- Main shell of the guard round a belt axis's drive pulley. A front panel and a rear frame are cemented on to complete it.
- Datum: the motor's axis, and the plane of the rail's front face. The rail (20 mm deep) starts 33 mm from the axis; its top is 10 mm above the axis.
- The guard slides along the rail's direction over a plate 60 mm high and 3 mm thick, whose front is 20 mm behind the datum plane and whose free end is 30 mm beyond the axis.
- On the plate's front stand four screw heads, 9 mm across and 2 mm high, on a 47.14 mm square.
- The pulley is 24 mm across; the belt leaves toward the rail and rises to 14.5 mm above the axis at the rail's end.
- One M5 screw holds the guard, in a rail slot level with the axis, 7.5 mm from the rail's end. The slot's mouth is 9.2 mm wide with 45° flanks.
- A 12 mm test finger must not enter. Height up to 75 mm.
- Indoors, 5 to 40 °C; 200 a year.

At 200 a year without a mould, this shell is printed in ABS. It lies on its front, and the cavity only widens upward, so it needs no supports inside.

The outline is 66 x 66 mm. A groove 60.8 mm high takes the 60 mm plate, with a 2.6 mm wall outside it and a shoulder that bears on the plate's front with 0.4 mm of play. The groove's floor flares by 1 mm over its first 3 mm, so the shell finds the plate.

The wall toward the rail is 2.4 mm thick. It is cut 2.4 mm short of the plate, so it slides over the 2 mm screw heads. Its gate is 32 mm high: the pulley passes, the belt clears it by 1.5 mm, and only 6 mm stays open above the rail.

A tab 13 x 20 mm takes the screw. Two 0.6 mm ribs on it sit on the slot's flanks. They keep the shell from turning and support the tab under the screw's head.

CAD program (FreeCAD, mm):

```python
"""Drive cover body, drawn from the rail's end, level with the motor's axis, which lies at x = -33. The rail's front face is z = 0; +z points to the rear."""

import FreeCAD as App
import Part
from FreeCAD import Vector

MODULE = 20
SLOT_MOUTH = 9.2
M5_FREE = 5.5
LOW_HEAD_H = 2
PLATE_T = 3
MOTOR_PLATE_HEIGHT = 60
COVER_CORNER = 2
COVER_PLAY, GLUE_PLAY = 0.4, 0.2  # to slide over the plate, and in the cemented joints
TAB_T = 1.2
FLARE, FLARE_LENGTH = 1, 3  # of the floor, at the mouth of the plate's groove
TAB_LENGTH, TAB_HEIGHT, TAB_CORNER, TAB_HOLE_AT = 13, 20, 1.5, 7.5
TAB_RIB_GAP, TAB_RIB_H = 6.5, 0.6
TAB_LEAD, RIB_TAPER, RIB_TIP = 1, 4, 0.2  # the bevel of the tab's end and the points of its ribs
DRIVE_COVER = (66, 66, MOTOR_PLATE_HEIGHT)  # length, height, height of the plate inside
COVER_SHOULDER, COVER_GATE_WALL, COVER_GATE = 1.6, 2.4, 32
RIM_KEY_LENGTH, RIM_KEY_T, RIM_KEY_H, RIM_KEY_AT = 6, 1, 1.2, 8


def rounded_box(x, length, height, corner, z, depth):
    """A box from x and z on, centred on y = 0, with rounded upright edges."""
    box = Part.makeBox(length, height, depth, Vector(x, -height / 2, z))
    upright = [e for e in box.Edges if abs(e.Vertexes[0].Z - e.Vertexes[1].Z) > 0.01]
    return box.makeFillet(corner, upright)


def cover_room(size, grown, z, depth):
    """The room for the end plate, open toward the rail, which lies at +x. Covers are drawn from the foot of their tab."""
    length, height, plate = size
    wall = (height - plate) / 2 - COVER_PLAY - grown
    return rounded_box(wall - length, 2 * (length - wall), height - 2 * wall, 1, z, depth)


def cover_block(size, z, depth):
    return rounded_box(-size[0], size[0], size[1], COVER_CORNER, z, depth)


def tabbed_floor(size):
    floor = cover_block(size, -TAB_T, TAB_T)
    tab = Part.makeBox(TAB_LENGTH, TAB_HEIGHT, TAB_T, Vector(0, -TAB_HEIGHT / 2, -TAB_T))
    floor = floor.fuse(tab).removeSplitter()
    corners = [e for e in floor.Edges
               if e.BoundBox.ZLength > TAB_T / 2 and abs(abs(e.CenterOfMass.y) - TAB_HEIGHT / 2) < 0.01]
    floor = floor.makeFillet(TAB_CORNER, corners)
    return floor.cut(Part.makeCylinder(M5_FREE / 2, 3 * TAB_T, Vector(TAB_HOLE_AT, 0, -2 * TAB_T)))


def rim_keys(size, grown, z, depth):
    """Three keys along the edge of the plate's room."""
    length, height, plate = size
    side = plate / 2 + COVER_PLAY + RIM_KEY_T / 2
    key_length, key_t = RIM_KEY_LENGTH + 2 * grown, RIM_KEY_T + 2 * grown
    keys = []
    for x, y, dx, dy in (
        (-RIM_KEY_AT, side, key_length, key_t),
        (-RIM_KEY_AT, -side, key_length, key_t),
        (height / 2 - length - side, 0, key_t, key_length),
    ):
        keys.append(Part.makeBox(dx, dy, depth, Vector(x - dx / 2, y - dy / 2, z)))
    return keys


def wedge(points, half_width):
    """A prism along y, centred on y = 0, from its (x, z) points."""
    corners = [Vector(x, -half_width, z) for x, z in points]
    profile = Part.Face(Part.makePolygon(corners + corners[:1]))
    return profile.extrude(Vector(0, 2 * half_width, 0))


def flare(size, grown, z):
    """The wedge that opens a floor at height z toward the mouth of the plate's room."""
    return wedge([(0, z), (-FLARE_LENGTH, z), (0, z - FLARE)], size[2] / 2 + COVER_PLAY + grown)


def tab_ribs(x, width, height):
    """A section across the tab's ribs and the gap between them, with the slope of the slot's flanks."""
    outer = TAB_RIB_GAP / 2 + width
    corners = [
        Vector(x, -outer, 0),
        Vector(x, outer, 0),
        Vector(x, outer - height, height),
        Vector(x, height - outer, height),
    ]
    return Part.makePolygon(corners + corners[:1])


size = DRIVE_COVER
passes = LOW_HEAD_H

plate_at = MODULE - COVER_PLAY
depth = MODULE + PLATE_T + COVER_PLAY

body = tabbed_floor(size).fuse(cover_block(size, 0, depth)).removeSplitter()

behind_gate = Part.makeBox(size[0], size[1], 2 * depth, Vector(-COVER_GATE_WALL - size[0], -size[1] / 2, -depth))
body = body.cut(cover_room(size, -COVER_SHOULDER, -depth, 2 * depth).common(behind_gate))
body = body.cut(Part.makeBox(4 * COVER_GATE_WALL, COVER_GATE, depth, Vector(-2 * COVER_GATE_WALL, -COVER_GATE / 2, 0)))  # for the belt

for grown, z in ((-COVER_SHOULDER, plate_at - passes), (0, plate_at)):
    body = body.cut(cover_room(size, grown, z, depth))
    body = body.cut(flare(size, grown, z))

key_depth = RIM_KEY_H + GLUE_PLAY
for key in rim_keys(size, GLUE_PLAY, depth - key_depth, key_depth):
    body = body.cut(key)

# Two ribs sit on the slot's flanks: they clock the cover and carry the screw's head
width, point = (SLOT_MOUTH - TAB_RIB_GAP) / 2, TAB_LENGTH - TAB_LEAD
ribs = Part.makeLoft(
    [tab_ribs(0, width, TAB_RIB_H), tab_ribs(point - RIB_TAPER, width, TAB_RIB_H), tab_ribs(point, 2 * RIB_TIP, RIB_TIP)],
    True,
    True,
)
ribs = ribs.cut(Part.makeBox(TAB_LENGTH + 2, TAB_RIB_GAP, TAB_RIB_H + 2, Vector(-1, -TAB_RIB_GAP / 2, -1)))
body = body.fuse(ribs).removeSplitter()

# the tab's end rides up onto the rail
body = body.cut(wedge([(TAB_LENGTH, 0), (point, 0), (TAB_LENGTH, -TAB_T / 2)], TAB_HEIGHT / 2))

result = body.removeSplitter()
Part.show(result)
```
